- Driving half of a 24 V tooth clutch: leads flux round a coil and takes 200 N m from the shaft. Must keep little magnetism.
- Datum: rear face, z = 0, on the shaft axis.
- Shaft 28 mm; square-ended keys 8 x 7 x 22 at 90° and 270°. A 35 mm spacer bears on the hub at z = 22.05.
- Wrapped coil: 56.5 to 72.9 mm diameter, z = 9 to 24.8. Its leads drop at radius 30 (0°) and 35 (180°). The first runs out to the rim at z = 2; the second ends at an M3 x 6 earth screw at radius 21.
- Tooth ring: 84 mm bore, 88.5 mm skirt, z = 13 to 26, held by eight 3 mm pins at z = 18 that reach in to radius 39.25.
- Armature face when engaged: z = 25.7, to stay 0.15 mm clear.
- An 88.7 mm insulating sleeve is bonded round z = 0 to 21.
- 2,500 r/min, in oil.
- 1,500 a year.

Flux and low residual magnetism call for soft steel, so I turn S235 from annealed bar. The coil pocket runs from 56 to 74 mm, which leaves two poles of nearly equal area, about 1,250 mm² each. Its floor is 9 mm thick.

The ring seat is ground to 84.06 mm for a press fit, and ends at a shoulder at z = 13. The pin holes stop at radius 38.75, 1.75 mm short of the pocket, so potting resin stays in. With the ring on, the poles are ground to z = 25.55.

Keyways are broached right through. At 200 N m, two keys counted as one and a half press the hub with 14,300 / (1.5 x 3 x 22) = 144 MPa. A 39 mm recess, 3.5 mm deep, takes the spacer.

Each lead gets a channel in the rear face, 10 mm wide and 4 mm deep. The two are alike and opposite, for balance.

The model, in FreeCAD:

```python
"""Magnet body."""

import FreeCAD as App
import Part
from FreeCAD import Vector

LEAD_IN = 0.5
RING_BORE = 84  # of both tooth rings
RING_SEAT = RING_BORE + 0.06  # press fit; bores and seats are ground within 0.01 each
MESH_DEPTH = 0.9  # the pitch plane lies half of this under the tips
TIP_GAP = 0.4  # released, as set by the machine's spacer and shims
POLE_GAP = 0.15  # engaged; poles and armature are ground last, each within 0.02 from the pitch plane of its fitted ring
STROKE = TIP_GAP + MESH_DEPTH
ARMATURE_T = 10
FIXED_TIPS_Z = 26
PLATE_Z = 37
ARMATURE_Z = PLATE_Z - ARMATURE_T
POLE_Z = ARMATURE_Z - STROKE - POLE_GAP
FIXED_H = 5
SKIRT_D, SKIRT_H = 88.5, 8  # lengthens the press fit and takes the torque pins
SKIRT_PINS = 8  # with no help from the fit, 200 N m loads each with 0.6 kN of the 3.1 kN that shear it
SKIRT_PIN_D = 3
SKIRT_PIN_EDGE = 5  # from the skirt's end
SKIRT_PIN_DEPTH = 5.5  # from the skirt's outside: the pole is drilled through the fitted ring, and stays shut
SHOULDER_Z = FIXED_TIPS_Z - FIXED_H - SKIRT_H
SKIRT_PIN_Z = SHOULDER_Z + SKIRT_PIN_EDGE
BODY_D = SKIRT_D  # body and skirt make one seat for the insulating ring
SHAFT_D, KEY_W, KEY_DEPTH = 28, 8, 3.3  # 28 H7 bore, keyways for square-ended keys DIN 6885 B 8 x 7 x 22
KEYS, KEY_ANGLE = 2, 90  # counted as one and a half, 3 high, they press the hub with 144 MPa at 200 N m
SPACER_D, SPACER_DEPTH = 39, 3.5  # recess for the shaft's spacer
POCKET_ID, POCKET_OD, POCKET_Z = 56, 74, 9  # leaves poles of 1250 mm2 each, and a floor of 1500
WELLS, WELL_W, WELL_DEPTH, WELL_X = 2, 10, 4, 21  # a channel in the rear face for each lead, alike for balance
LEAD_HOLE, LIVE_HOLE_X, EARTH_HOLE_X = 3, 30, -35  # straight under the winding's first and last turn
EARTH_X, EARTH_TAPPED, EARTH_DRILLED = -WELL_X, 7, 9  # blind hole of the earth screw
EARTH_D = 3
EARTH_PITCH = 0.5
LEAD_HOLES = [(LIVE_HOLE_X, 0), (EARTH_HOLE_X, 0)]


def polar(shape, count, start=0):
    """Evenly spaced copies of the shape around the Z axis."""
    return [
        shape.rotated(Vector(0, 0, 0), Vector(0, 0, 1), start + i * 360 / count)
        for i in range(count)
    ]


def wells():
    """Both lead channels, which run out through the body's rim."""
    channel = Part.makeBox(BODY_D / 2, WELL_W, WELL_DEPTH, Vector(WELL_X, -WELL_W / 2, 0))
    end = Part.makeCylinder(WELL_W / 2, WELL_DEPTH, Vector(WELL_X, 0, 0))
    return polar(channel.fuse(end).removeSplitter(), WELLS)


def skirt_pin_holes():
    """Evenly spaced radial holes, drilled inward from the skirt's outside."""
    hole = Part.makeCylinder(
        SKIRT_PIN_D / 2, SKIRT_PIN_DEPTH, Vector(SKIRT_D / 2, 0, SKIRT_PIN_Z), Vector(-1, 0, 0)
    )
    return polar(hole, SKIRT_PINS)


def takes_lead_in(edge):
    """Whether the edge is a rim of an end face or an end of the bore."""
    if not isinstance(edge.Curve, Part.Circle):
        return False
    z = edge.Curve.Center.z
    return (
        abs(z) < 1e-5
        or abs(z - POLE_Z) < 1e-5
        or abs(edge.Curve.Radius - SHAFT_D / 2) < 1e-5
    )


body = Part.makeCylinder(BODY_D / 2, SHOULDER_Z)
body = body.fuse(
    Part.makeCylinder(RING_SEAT / 2, POLE_Z - SHOULDER_Z, Vector(0, 0, SHOULDER_Z))
)
body = body.cut(Part.makeCylinder(SHAFT_D / 2, POLE_Z))
body = body.cut(
    Part.makeCylinder(SPACER_D / 2, SPACER_DEPTH, Vector(0, 0, POLE_Z - SPACER_DEPTH))
)
body = body.removeSplitter().Solids[0]

# both end faces' rims, and both ends of the bore
body = body.makeChamfer(LEAD_IN, [e for e in body.Edges if takes_lead_in(e)])

pocket_base = Vector(0, 0, POCKET_Z)
pocket = Part.makeCylinder(POCKET_OD / 2, POLE_Z - POCKET_Z, pocket_base).cut(
    Part.makeCylinder(POCKET_ID / 2, POLE_Z - POCKET_Z, pocket_base)
)
keyway = Part.makeBox(SHAFT_D / 2 + KEY_DEPTH, KEY_W, POLE_Z, Vector(0, -KEY_W / 2, 0))
keyways = polar(keyway, KEYS, KEY_ANGLE)
earth = Vector(EARTH_X, 0, WELL_DEPTH)
earth_tapped = Part.makeCylinder(EARTH_D / 2, EARTH_TAPPED, earth)
earth_drilled = Part.makeCylinder((EARTH_D - EARTH_PITCH) / 2, EARTH_DRILLED, earth)
lead_holes = [Part.makeCylinder(LEAD_HOLE / 2, POLE_Z, Vector(x, y, 0)) for x, y in LEAD_HOLES]

result = (
    body.cut(pocket)
    .cut(keyways)
    .cut(wells())
    .cut(earth_tapped)
    .cut(earth_drilled)
    .cut(lead_holes)
    .cut(skirt_pin_holes())
    .removeSplitter()
)
Part.show(result)
```
